- Bottom plate of a small four-rotor aircraft: it clamps four arm roots from below and carries the camera's two side cheeks.
- Datum, in mm: x = 0 on the centre line, y = 0 midway between the motors, nose toward -y.
- M3 screws pass from below at (±15, -116.5), (±9.75, -78.5), (±18.25, -66), (±15.25, -58.75), (±15.25, -28.25), (±5, -24) and (±18.25, -15.5).
- The cheeks are 2.5 thick, centred on x = ±10.75. Each has two tabs, 5.04 long and 2.2 deep, at y = -108 and -121.5, pressed into this plate without glue. The aircraft's top plate, screwed on over standoffs, closes over the cheeks' upper edges and takes a third tab of each in a pocket.
- The arm roots lie on top, from y = -83 to -53.5 and from -34 to -17. The plate above them has an 18 x 15 opening at (0, -44.5), under a warm circuit board.
- The arms pull across the centre line with up to 250 N.
- Outdoors, dry, -10 to 40 °C.
- 400 a year.

The pull is small for a plate this long, so mass decides. I take phenolic laminate, about half as dense as aluminium, and mill it from 2.5 mm sheet. Beside the arm roots, about 61 mm of plate remains on the centre line between the windows, so 250 N gives 250 / (61 x 2.5) = 1.6 MPa.

The thickness also swallows the cheeks' 2.2 mm tabs, which end 0.3 mm short of the underside. Their slots are 5.0 mm long, 0.04 less than the tabs, and that is the press. A round cutter can't leave square corners, so each slot corner has a small relief that a 1 mm bit can cut.

The screw holes are 3.2 mm. The window under the board repeats the opening in the plate above and lets air through. Two more windows open the nose.

CAD program (build123d, mm):

```python
"""Nose plate."""

import math
from build123d import *

PLATE = 2.5
NOSE_POST = (15, -116.5)
FRONT_POST = (9.75, -78.5)
REAR_POST = (18.25, -15.5)
FRONT_NUT = (18.25, -66)
REAR_NUT = (5, -24)
STACK, STACK_Y = 30.5, -43.5  # standard 30.5 mm stack square
FRONT_STACK, REAR_STACK = (STACK / 2, STACK_Y - STACK / 2), (STACK / 2, STACK_Y + STACK / 2)
M3_HOLE = 3.2
CORNER = 1.2  # inside radius at tight corners of the plates and cheeks
NOSE_FRONT = [(0, -128.3, 12), (6.3, -126.6, CORNER), (9.7, -130.4, 1), (14.6, -126.2, 8), (18, -119.5, 12), (18, -112, 6)]
NOSE_OUTLINE = NOSE_FRONT + [(16.3, -106, 10), (16.6, -86, 8), (19.5, -78, 6), (22.7, -69, 4), (22.7, -64, 3), (19.3, -60.5, 3), (19.3, -22.5, 3),
                             (22.7, -19, 3), (22.7, -9, 4), (15, -2, 4), (5, -12, 4), (0, -12, 0)]
NOSE_WINDOWS = [[(0, -121, 0), (6, -121, 2), (6, -107, 2), (0, -107, 0)], [(0, -102, 0), (10, -102, 2), (10, -88, 2), (0, -88, 0)]]
BELLY_WINDOW = [(0, -52, 0), (9, -52, 3), (9, -37, 3), (0, -37, 0)]
CAMERA_WIDTH = 19
TAB_Y = (-108, -121.5)
TAB_LENGTH = 5
DOG_BONE, DOG_BONE_INSET = 0.55, 0.35  # corner reliefs for a 1 mm bit
CHEEK_X = (CAMERA_WIDTH + PLATE) / 2


def pair(*points):
    """Each point and its twin on the left."""
    return [(side * x, y) for x, y in points for side in (1, -1)]


def both(half):
    """A whole outline from its right half, which starts and ends on the centre line."""
    whole = half + [(-x, y, r) for x, y, r in reversed(half) if x]
    return [(x, y, r) for x, y, r in whole if x or r]


def rounded(corners):
    """A face inside straight edges with a radius at each corner."""
    arcs = []
    for before, (x, y, r), after in zip(corners[-1:] + corners[:-1], corners, corners[1:] + corners[:1]):
        corner = Vector(x, y)
        a, b = (Vector(*before[:2]) - corner).normalized(), (Vector(*after[:2]) - corner).normalized()
        half = math.acos(a.dot(b)) / 2
        reach = r / math.tan(half)
        arcs.append((corner + a * reach, corner + (a + b).normalized() * (r / math.sin(half) - r), corner + b * reach))
    edges = []
    for arc, following in zip(arcs, arcs[1:] + arcs[:1]):
        if (arc[0] - arc[2]).length > 1e-6:
            edges.append(Edge.make_three_point_arc(*arc))
        edges.append(Edge.make_line(arc[2], following[0]))
    face = Face(Wire(edges))
    return face if face.normal_at().Z > 0 else -face


def tab_slots(length, width, ys):
    """Square-ended slots for the tabs of both cheeks, with dog-bone corners."""
    with BuildSketch(mode=Mode.PRIVATE) as slots, Locations(*pair(*[(CHEEK_X, y) for y in ys])):
        Rectangle(width, length)
        with GridLocations(width - 2 * DOG_BONE_INSET, length - 2 * DOG_BONE_INSET, 2, 2):
            Circle(DOG_BONE)
    return slots.sketch


with BuildPart() as part:
    with BuildSketch():
        add(rounded(both(NOSE_OUTLINE)))
        for window in (*NOSE_WINDOWS, BELLY_WINDOW):
            add(rounded(both(window)), mode=Mode.SUBTRACT)
        add(tab_slots(TAB_LENGTH, PLATE, TAB_Y), mode=Mode.SUBTRACT)
    extrude(amount=PLATE)
    with Locations(*pair(NOSE_POST, FRONT_POST, REAR_POST, FRONT_NUT, REAR_NUT, FRONT_STACK, REAR_STACK)):
        Hole(M3_HOLE / 2)

result = part.part
```
